A kiosk robot lifts a 90 mm cup lid by its middle with a suction cup, and this piece round the cup then presses the lid's bead shut with up to 45 N; 800 a year. Both hang from a 16 mm stem whose lower face is the datum: the cup's fitting screws up into it with a G1/8 stud 7.5 mm long, of which at least 4.5 mm must engage, and below its seat come a hexagon, 14 mm across flats and 5 mm high, and a bellows 20 mm across and 26 mm long that gives 9 mm. Lids have their middle level with the bead or up to 6 mm above it, the piece touches them, and it is washed daily.

Food-grade acetal suits lids and washing, slides off the plastic bead without marking it, and turns cleanly. For 800 round pieces a year, rod and a lathe save a mould.

The stud passes a 10 mm hole in a 2.5 mm web and clamps it against the stem, with 5 mm of thread left to hold. A 24 mm pocket below leaves the bellows room to fold.

The rim lies 31.5 mm below the stem's face, 2 mm short of the cup's lip. The cup therefore touches first, and lids from 1 mm under to 7 mm over their bead fit its 9 mm of give. The rim's flat runs from 84 to 89 mm in diameter, over the bead, so the force goes where the lid snaps on.

Walls are about 2.5 mm. Three 6.2 mm vents keep the bell from holding a vacuum of its own, so only the cup decides when the lid lets go.

The part in build123d (millimetres):

```python
"""Lid bell, rim down. z = 0 is the top of its roof; the stem's lower face rests on the boss at z = 13.5.

BELL_TOP and PAD_SEAT are heights from the robot's tool axis; only their difference shapes the part.
"""

import math
from build123d import *

LEAD = (chamfer, 0.5)  # breaks the edges of the pocket's mouth and of the rim
BELL_TOP = -30
BELL, BELL_WAIST, BELL_BACK, BELL_HEIGHT, BELL_LAND = 90, 80, 76, 18, 3
BELL_MOUTH, BELL_WALL, BELL_VENT, BELL_VENT_CIRCLE = 84, 2.5, 6.2, 44  # its rim presses the bead of a 90 mm lid; it holds no vacuum
BELL_POCKET, BELL_HOLE = 24, 10  # in its boss, for the pad
PAD_HEIGHT = 26
PAD_HEX_T = 5
PAD_PROUD = 2  # the lip stands out of the bell and gives 9: it takes a lid whose middle lies from 1 under to 7 over its bead
PAD_SEAT = BELL_TOP - BELL_HEIGHT - PAD_PROUD + PAD_HEIGHT + PAD_HEX_T


def section(*corners):
    """Half section about z through corners (diameter, z); a third entry, (chamfer or fillet, size), breaks that corner."""
    with BuildSketch(Plane.XZ) as half:
        Polygon(*[(d / 2, z) for d, z, *_ in corners], align=None)
        for d, z, *edge in corners:
            for treat, size in edge:
                treat(half.vertices().sort_by_distance((d / 2, z))[0], size)
    return half.sketch


def polar(radius, angle, z=0):
    return radius * math.cos(math.radians(angle)), radius * math.sin(math.radians(angle)), z


def circle_of(diameter, count, z, start=0, facing=Location()):
    """Places on a bolt circle."""
    return [Pos(polar(diameter / 2, start + k * 360 / count, z)) * facing for k in range(count)]


BELL_VENTS = circle_of(BELL_VENT_CIRCLE, 3, 0)


def lid_bell_section():
    waist, rim, seat, boss = -BELL_HEIGHT / 2 + 1, -BELL_HEIGHT, PAD_SEAT - BELL_TOP, BELL_POCKET + 2 * BELL_WALL
    return section((0, seat + BELL_WALL), (0, seat), (BELL_POCKET, seat), (BELL_POCKET, -BELL_WALL, LEAD), (BELL_BACK - 2 * BELL_WALL, -BELL_WALL),
                   (BELL_WAIST - 2 * BELL_WALL, waist), (BELL_MOUTH, rim), (BELL, rim, LEAD), (BELL, rim + BELL_LAND), (BELL_WAIST, waist, (fillet, 12)),
                   (BELL_BACK, 0, (fillet, 3)), (boss, 0, (fillet, 2)), (boss, seat + BELL_WALL, (fillet, 2)))


with BuildPart() as part:
    revolve(lid_bell_section(), Axis.Z)
    Hole(BELL_HOLE / 2)
    with Locations(*BELL_VENTS):
        Hole(BELL_VENT / 2)

result = part.part
```
